This is the tinted, see-through leaf of a boat window that opens into the cabin, held only by two hinges and two latches with pins at (±92, ±77.5) from its centre. A rubber seal presses its outer face with 0.19 N/mm along a 300 x 124 mm, R28.5 loop, and the sea adds 0.14 bar, which makes 165 N at each fitting; the seal can follow about 2.5 mm of movement. Each fitting is cemented to the cabin face over a width of 54 mm, with two 4 mm pegs, 3.2 mm long, at 20.5 mm either side of its pin and a 0.2 mm glue line, while a fixed post 20 mm wide passes through the pane's plane between y = 71 and 85.5. At the latches the lever's hook, 23 mm wide, also dips 4.6 mm into the pane's plane from the cabin side, and swings in there as far as y = 67.9. The surround is 320 x 144 mm with 59 mm wide bays out to y = ±85.5; 8,000 panes are needed a year.

Held at four points, the pane bows between them, and the seal must follow. Stiffness decides the thickness: at 6 mm it would bow 2.4 times as far as at 8 mm, so it is 8 mm thick.

Grey cast acrylic is clear, stands sun and takes cement. It is routed from sheet, which needs no mould and allows one thickness throughout. After routing and drilling it is annealed, or the cement would craze it at the cut edges and peg holes.

The body is 310 x 134 mm, 5 mm clear of the surround. Two ears at each fitting straddle the fixed post with a 28 mm gap. They are 13 mm wide and reach 5.5 mm past the pin, so sea pressure mainly presses the glue instead of peeling it. Bending at an ear's root is 82.5 N x 10.5 mm / 139 mm³ = 6 MPa. Inside corners are rounded to 3.5 mm for the cutter.

Peg holes are 4.2 mm wide and 3 mm deep. The pegs touch bottom first and set the 0.2 mm glue line.

The model, in CadQuery:

```python
"""Pane."""

import math
import cadquery as cq

SPAN_X, SPAN_Y = 243, 67
PANE_R = 33.5
PANE_T = 8
EAR_GAP, EAR_END, EAR_CORNER = 28, 5.5, 3.5  # ears reach past the pins, so that the fittings press on them
PEG_HOLE = 4.2
PEG_DEPTH = 3
FIT_X = 92
AXIS_Y = 77.5
FIT_W = 54
FITTINGS = [(sx * FIT_X, sy * AXIS_Y) for sy in (1, -1) for sx in (-1, 1)]
EAR_X = (FIT_W + EAR_GAP) / 4
PEGS = [(x + side * EAR_X, y) for x, y in FITTINGS for side in (-1, 1)]

EDGE_X, EDGE_Y = SPAN_X / 2 + PANE_R, SPAN_Y / 2 + PANE_R
EAR_TOP = AXIS_Y + EAR_END
INNER_EAR = (FIT_X - FIT_W / 2, FIT_X - EAR_GAP / 2)
OUTER_EAR = (FIT_X + EAR_GAP / 2, FIT_X + FIT_W / 2)

# the outermost inside corner runs straight into the round corner of the pane
root_dx = OUTER_EAR[1] + EAR_CORNER - SPAN_X / 2
root_dy = math.sqrt((PANE_R + EAR_CORNER) ** 2 - root_dx**2)
k = PANE_R / (PANE_R + EAR_CORNER)
root_end = (SPAN_X / 2 + k * root_dx, SPAN_Y / 2 + k * root_dy)

c = EAR_CORNER
quarter = (
    cq.Workplane("XY")
    .lineTo(0, EDGE_Y)
    # inner ear
    .lineTo(INNER_EAR[0] - c, EDGE_Y)
    .tangentArcPoint((c, c))
    .lineTo(INNER_EAR[0], EAR_TOP - c)
    .tangentArcPoint((c, c))
    .lineTo(INNER_EAR[1] - c, EAR_TOP)
    .tangentArcPoint((c, -c))
    .lineTo(INNER_EAR[1], EDGE_Y + c)
    .tangentArcPoint((c, -c))
    # outer ear
    .lineTo(OUTER_EAR[0] - c, EDGE_Y)
    .tangentArcPoint((c, c))
    .lineTo(OUTER_EAR[0], EAR_TOP - c)
    .tangentArcPoint((c, c))
    .lineTo(OUTER_EAR[1] - c, EAR_TOP)
    .tangentArcPoint((c, -c))
    .lineTo(OUTER_EAR[1], SPAN_Y / 2 + root_dy)
    .tangentArcPoint(root_end, relative=False)
    # round corner of the pane
    .tangentArcPoint((EDGE_X, SPAN_Y / 2), relative=False)
    .lineTo(EDGE_X, 0)
    .close()
    .extrude(PANE_T)
)

pane = quarter.mirror("YZ", union=True).mirror("XZ", union=True)

pegs = (
    cq.Workplane("XY", origin=(0, 0, PANE_T))
    .pushPoints(PEGS)
    .circle(PEG_HOLE / 2)
    .extrude(-PEG_DEPTH)
)

result = pane.cut(pegs)
```
